Please design the plate that squeezes four nested springs in a robot's balancer. A rod pulls it forward, and the springs push back with up to 30 kN over a stroke of 258 mm.

Take the rear end of the outer spring as zero, with forward positive. The springs' inside diameters are 290, 240, 196 and 158 mm, and the outer one is 340 outside. All four are equally long, and their front seats step forward by 5 mm from each to the next, going inward. Their rear ends must match, and stay centred.

The rod is 60 mm thick. Its end face lies at +16, with an M20 thread in it. The barrel round the plate is 350 mm inside. At the rear end of the stroke the lid is 28 mm behind zero at the centre and 21 at a radius of 164, and its wall stands round the plate, 341 mm across inside at −16 and 344 at zero; nothing may touch it.

The room is dry and closed. 1,200 a year.

The plate is a round stepped disc under a load that rises and falls with every stroke but never reverses, so a sand casting in ductile iron gives nearly the whole shape. Only the centre and a flat on the rim are machined, and in a closed dry room it needs no paint.

Each spring stands on its own step, at 0, 5, 10 and 15 mm, and the next step rises inside it with 1.5 mm of radial play. All four are thus equally compressed and centred.

The rim is 328 mm across and 16 mm thick, which leaves 11 mm to the barrel and 7 to the lid's wall. The outer spring's 25 mm wire overhangs it by 6. That leaves the spring 2 mm to the lid's wall, or 0.5 with its play all to one side, so it mustn't be wound larger than 340. The middle rises to +28, where the bending is greatest, and holds the rod in a 60 mm seat 12 mm deep.

One M20 screw carries the full pull: 30,000 / 245 = 122 N/mm². Its head is sunk to −3, so it ends at −23 and clears the lid by 5 mm. That leaves 19 mm of iron under the head, sheared at about 17 N/mm².

The part in build123d (millimetres):

```python
"""Piston."""

import math
from typing import NamedTuple
from build123d import *

LEAD_IN = 0.8
PITCH = {3: 0.5, 4: 0.7, 5: 0.8, 6: 1, 8: 1.25, 10: 1.5, 12: 1.75, 16: 2, 20: 2.5, 24: 3}
TAP_DRILL = {3: 2.5, 4: 3.3, 5: 4.2, 6: 5, 8: 6.8, 10: 8.5, 12: 10.2, 16: 14, 20: 17.5, 24: 21}
CLEAR = {3: 3.4, 4: 4.5, 5: 5.5, 6: 6.6, 8: 9, 10: 11, 12: 13.5, 16: 17.5, 20: 22, 24: 30}
DRILL_POINT = 140


def polar(r, angle, centre=(0, 0)):
    return (centre[0] + r * math.cos(math.radians(angle)), centre[1] + r * math.sin(math.radians(angle)))


def spot(axis, u, v, w):
    """The point at w along an axis; (u, v) are (y, z) across X, (x, z) across Y and (x, y) across Z."""
    return Vector({"X": (w, u, v), "Y": (u, w, v), "Z": (u, v, w)}[axis])


def oblong(u0, u1, v0, v1, r):
    return [(u0 + r, v0 + r, r), (u1 - r, v0 + r, r), (u1 - r, v1 - r, r), (u0 + r, v1 - r, r)]


def wraps(outline, inset=0):
    """For each circle of an outline: centre, radius, and the angles of the outward normal where the belt runs on and off."""
    if len(outline) == 1:
        return [(outline[0][:2], outline[0][2] - inset, 0, 360)]
    normals = [math.degrees(math.atan2(b[1] - a[1], b[0] - a[0]) - math.acos((a[2] - b[2]) / math.dist(a[:2], b[:2])))
               for a, b in zip(outline, [*outline[1:], outline[0]])]
    return [((u, v), r - inset, on, on + ((off - on) % 360 if r > 0 else -((on - off) % 360)))
            for (u, v, r), on, off in zip(outline, [normals[-1], *normals], normals)]


def outline_face(outline, axis="Z", at=0, inset=0):
    arcs, edges = wraps(outline, inset), []
    if len(arcs) == 1:
        return Face(Wire.make_circle(arcs[0][1], Plane(spot(axis, *arcs[0][0], at), spot(axis, 1, 0, 0), spot(axis, 0, 0, 1))))
    for (centre, r, on, off), after in zip(arcs, [*arcs[1:], arcs[0]]):
        ends = [spot(axis, *polar(r, a, centre), at) for a in (on, (on + off) / 2, off)]
        edges += [Edge.make_three_point_arc(*ends), Edge.make_line(ends[2], spot(axis, *polar(after[1], after[2], after[0]), at))]
    return Face(Wire(edges))


def prism(outline, axis, start, end, inset=0):
    return Solid.extrude(outline_face(outline, axis, start, inset), spot(axis, 0, 0, end - start))


def rounded_line(points, place):
    """Edges through points (a, b) or (a, b, corner radius); place(a, b) gives each its spot."""
    spots = [place(*p[:2]) for p in points]
    edges, last = [], spots[0]
    for before, here, after, point in zip(spots, spots[1:], spots[2:], points[1:]):
        if len(point) == 2 or not point[2]:
            edges.append(Edge.make_line(last, here))
            last = here
            continue
        a, b = (before - here).normalized(), (after - here).normalized()
        half = math.acos(a.dot(b)) / 2
        on, off = (here + way * point[2] / math.tan(half) for way in (a, b))
        edges += [Edge.make_line(last, on), Edge.make_three_point_arc(on, here + (a + b).normalized() * point[2] * (1 / math.sin(half) - 1), off)]
        last = off
    return [*edges, Edge.make_line(last, spots[-1])]


def swept(outline, axis, flank):
    """A cast form: the flank (inset, place along the axis, corner radius) swept round an outline, and closed at both ends."""
    arcs = wraps(outline)
    faces = [outline_face(outline, axis, p[1], p[0]) for p in (flank[0], flank[-1])]
    for (centre, r, on, off), after in zip(arcs, [*arcs[1:], arcs[0]]):
        def side(angle):
            return rounded_line(flank, lambda inset, w: spot(axis, *polar(r - inset, angle, centre), w))
        about = Axis(spot(axis, *centre, 0), spot(axis, 1, 0, 0).cross(spot(axis, 0, 1, 0)))
        faces += [Face.revolve(edge, abs(off - on), about) for edge in side(min(on, off))]
        if len(arcs) > 1:
            run = spot(axis, *polar(after[1], after[2], after[0]), 0) - spot(axis, *polar(r, off, centre), 0)
            faces += [Face.extrude(edge, run) for edge in side(off)]
    return Solid(Shell(faces))


def revolved(profile, axis="Z", centre=(0, 0)):
    """The closed profile (radius, place along the axis, corner radius) turned about the axis; its first corner is sharp."""
    face = Face(Wire(rounded_line([*profile, profile[0]], lambda r, w: spot(axis, *polar(r, 0, centre), w))))
    return Solid.revolve(face, 360, Axis(spot(axis, *centre, 0), spot(axis, 0, 0, 1)))


class Cut(NamedTuple):
    """A machined feature. The tool comes along the axis from top to floor, at each place of at.
    face, bore, spigot, groove, drill, spotface, ream and tap are round, d across; flat and pocket have an outline in at.
    rim and mouth break the edge of an outline at 45 degrees, round a piece and round an opening.
    rough: the diameter as cast of a face's hole or a bore, or the diameter that is cleared round a spigot or a groove's inner flank."""
    kind: str
    axis: str
    at: list
    d: float
    top: float
    floor: float
    rough: float = 0
    lead_in: float = 0

    @property
    def way(self):
        return 1 if self.floor > self.top else -1

    @property
    def drilled_to(self):
        return self.floor + self.way * (2 * PITCH[self.d] if self.kind == "tap" else 1.5 if self.kind == "ream" else 0)

    @property
    def drill(self):
        return TAP_DRILL[self.d] if self.kind == "tap" else round(self.d - 0.2, 1) if self.kind == "ream" else self.d

    def solids(self):
        r, top, lead = self.d / 2, self.top, self.lead_in
        if self.kind in ("flat", "pocket"):
            return [prism(self.at, self.axis, top, self.floor)]
        if self.kind == "mouth":
            return [swept(self.at, self.axis, [(-abs(self.floor - top), top), (abs(self.floor - top), 2 * self.floor - top)])]
        if self.kind == "rim":
            size = abs(self.floor - top)
            return [prism(self.at, self.axis, top, 2 * self.floor - top, -3 * size) - swept(self.at, self.axis, [(size, top), (-size, 2 * self.floor - top)])]
        if self.kind in ("spigot", "groove"):
            profile = [(r - lead, top), *[(r, top + self.way * lead)] * bool(lead), (r, self.floor), (self.rough / 2, self.floor), (self.rough / 2, top)]
        else:
            profile = [(0, top), (r + lead, top), *[(r, top + self.way * lead)] * bool(lead), (r, self.floor)]
            if self.kind in ("tap", "ream"):
                profile += [(self.drill / 2, self.floor), (self.drill / 2, self.drilled_to)]
            point = self.drill / 2 / math.tan(math.radians(DRILL_POINT / 2)) if self.kind in ("drill", "tap") else 0
            profile.append((0, self.drilled_to + self.way * point))
        return [revolved(profile, self.axis, centre) for centre in self.at]


CENTRE = [(0, 0)]


def machine(cuts):
    """Takes the machined features off the piece that is being built, one after the other."""
    for cut in cuts.values():
        add(cut.solids(), mode=Mode.SUBTRACT)


ROD_D = 60
SPRINGS = {  # wire, outside, active coils, step of both seats
    "Outer spring": (25, 340, 6.5, 0), "Middle spring": (21, 282, 8, 5), "Inner spring": (18, 232, 10, 10), "Core spring": (14, 186, 12.5, 15)}


def piston_casting():
    # Each spring stands on a step, and the next step centres it
    steps = [corner for wire, outside, _, z in SPRINGS.values() for corner in ((outside / 2 - wire - 1.5, z), (outside / 2 - wire - 2, z + 5))]
    return revolved([(0, -16), (163, -16, 4), (164, 0), *steps, (50, 28, 8), (0, 28)])


PISTON_SCREW_SEAT = -3  # sunk so far that the screw's head stays clear of the lid at the rear end of the stroke
PISTON_CUTS = {"rod seat": Cut("bore", "Z", CENTRE, ROD_D, 28, 16, 0, LEAD_IN), "screw hole": Cut("drill", "Z", CENTRE, CLEAR[20], 16, -10), "screw seat": Cut("spotface", "Z", CENTRE, 36, -16, PISTON_SCREW_SEAT),
               "gate flat": Cut("pocket", "Z", oblong(161, 186, -45, 45, 11), 20, -18, 1)}

with BuildPart() as part:
    add(piston_casting())
    machine(PISTON_CUTS)

result = part.part
```
